Insulation is needed beneath a small oven that runs at 80 °C inside a plastic base. Zero is the base's inner face, and the oven's flat underside is at 5.0.

A hub 31 mm across comes down from the oven's middle to 1.0. Four plastic pillars, 7.5 mm across with 0.6 mm fillets at their feet, join base and oven on a 27 mm radius, at 54° either side of the x axis on both sides. Thickenings in the base's wall leave a free circle of 67 mm.

The pad goes on from below, before the base, and has to pass over a captive nut 31.2 mm across its corners. It carries no load. Loss through it should stay under 1.5 W with 65 K across it. 1,500 pads a year.

The pad is a flat piece of melamine foam, 5 mm thick to fill the space, cut with a steel-rule die. The foam stands 80 °C and conducts 0.038 W/m K.

It is 64 mm across, which leaves 1.5 mm to the thickenings. The 32 mm hole passes the nut's corners with 0.4 mm a side and then fits round the hub.

Four notches 9 mm wide clear the pillars and their fillets, 8.7 mm together. They are open to the edge, so the die leaves no thin strip of foam outside them. About 2,100 mm² of foam remains, and at 65 K it passes 0.038 × 0.0021 / 0.005 × 65 = 1.0 W.

CAD program (OpenSCAD, mm):

```openscad
// Floor pad.

$fn = 96;

FOAM_T = 5;
BOLT_R = 27;
BOLT_ANGLE = 54;
BASE_SCREWS = [for (i = [1, -1], j = [1, -1]) [i * BOLT_R * cos(BOLT_ANGLE), j * BOLT_R * sin(BOLT_ANGLE)]];
PAD_D = 64;
PAD_BORE = 32;
PAD_NOTCH = 9;

module pad() {  // its hole passes over the nut
    linear_extrude(FOAM_T)
        difference() {
            circle(d = PAD_D);
            circle(d = PAD_BORE);
            for (p = BASE_SCREWS)
                hull() {
                    translate(p) circle(d = PAD_NOTCH);
                    translate(2 * p) circle(d = PAD_NOTCH);
                }
        }
}

pad();
```
